A pallet stacker's leg has two side members, 104 mm apart inside, joined above and below by 9.5 mm plates that end 106 mm ahead of the bogie's pivot. Design one member. The pivot is a removable 25 mm pin, 42.5 mm above the floor, with a groove at the middle of the member's thickness that must be locked; it brings 4.5 kN upward. The bogie's rear wheel reaches 90 mm behind it. The mast's foot bears 688 mm ahead of the pivot, and an 8 mm bulkhead stands on the member at the 78 mm level, its front face 1,098 mm ahead. The lowered fork leaves room up to 81 mm above the floor and 22 mm sideways; ramps need 13 mm below. Make 800 a year.

Height is scarce, so I use nearly all of it: the bar runs from 22 to 78 mm above the floor. In 19 mm plate, two bars and their cover plates have a section modulus of 58,700 mm³. At the mast's foot 9 kN x 0.69 m then gives 106 MPa. Beyond the cover plates each bar works alone, and sees 4.5 kN x 106 mm / 9,960 mm³ = 48 MPa. S355 carries both and welds well.

The bar is flat, so it is laser-cut whole, 1,242 mm long. Only the 25 mm pin seat is reamed. An M8 hole from the top edge leads to it at mid-thickness, for a set screw that stands in the pin's groove; the pin comes out without cutting anything.

At the front a small horn rises 50 mm against the bulkhead and braces it. The rear end reaches 122 mm past the pivot, beyond the wheel, and its underside slopes up over 60 mm so that it rides over edges.

The model, in CadQuery:

```python
"""Leg bar, drawn lying on its side. x runs rearward, with the pivot at x = 570; y is the height above the floor."""

import cadquery as cq

T8 = 7.94
T19 = 19.05
BAY_FRONT = -520
FRONT_FACE = BAY_FRONT - T8
LEG_Z = (22, 78)
LEG_END = 692
BOGIE_X = 570
LOAD_D = 85
AXLE_Z = LOAD_D / 2
TRUNNION = (25, 20)

low, high = LEG_Z
horn = [(FRONT_FACE, high), (FRONT_FACE, high + 50), (FRONT_FACE - 8, high + 50), (FRONT_FACE - 22, high), (FRONT_FACE - 22, low)]  # braces the bulkhead
bar = (
    cq.Workplane("XY")
    .polyline([(LEG_END - 60, low), (LEG_END, 50), (LEG_END, high), *horn])
    .close()
    .moveTo(BOGIE_X, AXLE_Z)
    .circle(TRUNNION[0] / 2)
    .extrude(T19)
    .edges(cq.selectors.NearestToPointSelector((LEG_END, 50, T19 / 2)))
    .fillet(8)
)
screw = cq.Workplane("XZ", origin=(BOGIE_X, high, T19 / 2)).circle(8 / 2).extrude(high - AXLE_Z)  # set screw

result = bar.cut(screw)
```
